This is the plate that lifts a frying basket from below. The basket hangs on an upright 40 mm round bar, and a collar on the bar, 100 mm across, rests on the plate. The robot drives in level and the bar must slip in from the front.

Distances are along the tool axis from the robot's tool face. The bar stands at 300 mm. The plate is welded to an upright post, 30 mm wide, that stands from 126 to 151 mm with its middle 25 mm to one side of the axis. Two upright ribs, 5 mm thick, continue from the post's outer edges to 227 mm and are welded on as well.

With the gripper's peak squeeze and a full basket, 620 N presses on the plate at the bar. Expect hot oil, steam and daily washing, about 20,000 baskets a year. Build rate: 300 a year.

The bar has to enter from the front, so the plate ends in a fork. Its slot is 44 mm wide, 2 mm clear of the bar each side, and runs from 350 mm back to a round root at 250 mm. That leaves 50 mm of slot on either side of the bar's place. Two 23 mm prongs carry the collar.

I laser cut it from 10 mm 6061, which welds to the post, and the finished jaw is hard anodised against wear. Alkaline degreaser dissolves that coat, so the jaw must be washed with a pH-neutral detergent.

Bending is worst where the ribs end. 620 N over 73 mm makes 45 N m, and the 90 x 10 mm section there sees 30 MPa. I keep it that low because welding softens 6061.

The plate is 90 mm wide, so it reaches past the offset post, whose far edge is 40 mm from the axis. It runs on 24 mm behind the post, which leaves room for a weld all round. Corners and prong tips have 8 mm radii.

The part in build123d (millimetres):

```python
"""Lower jaw plate."""

from build123d import *

JAW_T = 10
JAW_WIDTH = 90
FORK_WIDTH = 44
LOWER_JAW = (102, 250, 350)
PEG = (20, 16, 10)


def jaw_plate(heel, root, tip, pegs=()):
    """A fork that straddles the basket's handle bar; x runs along the tool axis."""
    with BuildPart() as part:
        with BuildSketch() as outline:
            with Locations(((heel + tip) / 2, 0)):
                Rectangle(tip - heel, JAW_WIDTH)
            with Locations((tip, 0)):
                SlotOverall(2 * (tip - root), FORK_WIDTH, mode=Mode.SUBTRACT)
            ends = outline.vertices().group_by(Axis.X)
            fillet(ends[0] + ends[-1], 8)
            for spot in pegs:
                with Locations(spot):
                    Circle(PEG[2] / 2, mode=Mode.SUBTRACT)
        extrude(amount=JAW_T)
    return part.part


result = jaw_plate(*LOWER_JAW)
```
